- Joins a stepper to a sonar's mast, ends the sweep and marks its middle. One a year.
- Datum: the shaft's axis, z 0 at 2 mm above the floor of the housing; its ceiling is at z 20.
- Motor shaft from below: 6.35 mm, with a flat, ending at z 9.6. Mast from above: 5 mm, plain, so that the head can be aimed; it ends at z 10. Each runs in its own bearings.
- A fixed M3 stop screw hangs at radius 14, 135°, down to z 10.7. A 3 x 12 mm pin on this part must meet it from both sides.
- A Hall switch lies at radius 7.5, −90°, its top at z −0.5. A 3 x 2 mm magnet must pass it when the pin is opposite the stop.
- Peak torque 0.05 N m; 0.14 against the stop.

Mast and motor each have their own bearings, so a rigid coupling works only if its two bores are in line. I turn it from 6061 and ream both in one chucking: 6.37 up to z 10, 5.02 above.

It is 21 mm across and 19 long, 2 mm inside the stop screw and 1 mm under the ceiling. That leaves enough wall for M3 set screws at z 5 and 14.5 to thread over 5.5 mm or more. The mast has no flat. A screw pressing with 500 N holds 2 x 0.15 x 500 x 2.5 mm = 0.375 N m by friction, more than the motor can give.

The pin is pressed 5.5 mm deep at z 14.5 and reaches radius 17, well past the stop screw. Opposite the stop it points to −45°, and the switch lies at −90°, so the magnet's seat is drilled 45° behind the pin. Flush in the underside, the magnet passes half a millimetre above the switch.

The model, in OpenSCAD:

```openscad
// Coupling.

$fn = 96;

SLIP = 0.02;
PIN_PRESS = 0.02;
PIN_ROOM = 0.5;
EDGE = 0.3;
LEAD_IN = 0.5;
STEPPER_SHAFT_D = 6.35;
COUPLING_D = 21;
COUPLING_L = 19;
COUPLING_Z = 439;
COUPLING_SCREW_ZS = [5, 14.5];
PEG_D = 3;
PEG_DEPTH = 5.5;
PEG_ANGLE = 45;
MAGNET_T = 2;
MAGNET_R = 7.5;
MAGNET_HOLE_D = 3.1;
MAST_D = 5;
MAST_Z = 449;
eps = 0.01;

// A radial hole from the axis outward.
module cross_hole(d, z, reach, angle = 0) {
    translate([0, 0, z])
        rotate([0, 90, angle])
            cylinder(d = d, h = reach);
}

motor = (STEPPER_SHAFT_D + SLIP) / 2;
mast = (MAST_D + SLIP) / 2;
step = MAST_Z - COUPLING_Z;
r = COUPLING_D / 2;

// The half section (radius, z) of the turned piece.
module half_section() {
    polygon([
        [motor + EDGE, 0],
        [r - LEAD_IN, 0],
        [r, LEAD_IN],
        [r, COUPLING_L - LEAD_IN],
        [r - LEAD_IN, COUPLING_L],
        [mast + EDGE, COUPLING_L],
        [mast, COUPLING_L - EDGE],
        [mast, step],
        [motor, step],
        [motor, EDGE]
    ]);
}

module coupling() {
    difference() {
        rotate_extrude() half_section();

        for (z = COUPLING_SCREW_ZS)
            cross_hole(3, z, COUPLING_D, -90);

        // Peg hole, blind from the outside.
        rotate([0, 0, PEG_ANGLE])
            translate([r - PEG_DEPTH - PIN_ROOM, 0, COUPLING_SCREW_ZS[1]])
                rotate([0, 90, 0])
                    cylinder(d = PEG_D - PIN_PRESS, h = PEG_DEPTH + PIN_ROOM + eps);

        // Magnet pocket in the bottom face.
        translate([MAGNET_R, 0, -eps])
            cylinder(d = MAGNET_HOLE_D, h = MAGNET_T + eps);
    }
}

coupling();
```
